A 25 mm round bar crosses a hollow upright and stops a falling lever. This part holds the bar in the upright, which is 75 mm square with 2.5 mm walls. Measured from the upright's centre, the lever lands on the bar 88 mm out on each side. Fully loaded, it rests there with 2.8 kN a side, and a fall at least doubles that. Rubber bumpers on the bar start 54 mm out, so stay inside that. The bar is pushed in from the side after the frame has been welded and painted. An M10 screw from the front, at mid-length, then locks it; a 20 mm spacer tube guides the screw from the upright's front wall. 1,500 a year.

The thin walls alone would give the bar two 2.5 mm edges to bear on, so I run a thick tube right through the upright. It is mild steel, 35 mm outside and 85 mm long. That leaves 5 mm standing out of each wall for a fillet weld all round, and 11.5 mm to the bumpers.

The bore is 25.4 mm, reamed after welding, because weld heat pulls it out of round and the bar still has to slide in. The wall of nearly 5 mm leaves metal for that. One 11 mm hole through the front wall only, at mid-length, lets the M10 screw pass into the bar. The part is cut from precision tube, so only the bore and this hole need machining.

The part in OpenSCAD (millimetres):

```openscad
// Stop sleeve, centred in the upright. z runs along the sleeve, level across the upright; -x is the front.

$fn = 96;

INCH = 25.4;
ROD_BORE = INCH;  // lets the 25 mm bar slide in, with 0.4 mm of play
M10_HOLE = 11;
SLEEVE_L = 85;
STOP_SLEEVE_D = 35;

eps = 0.01;

module sleeve() {
    difference() {
        cylinder(d = STOP_SLEEVE_D, h = SLEEVE_L, center = true);
        cylinder(d = ROD_BORE, h = SLEEVE_L + 2 * eps, center = true);
        rotate([0, -90, 0])
            cylinder(d = M10_HOLE, h = STOP_SLEEVE_D);
    }
}

sleeve();
```
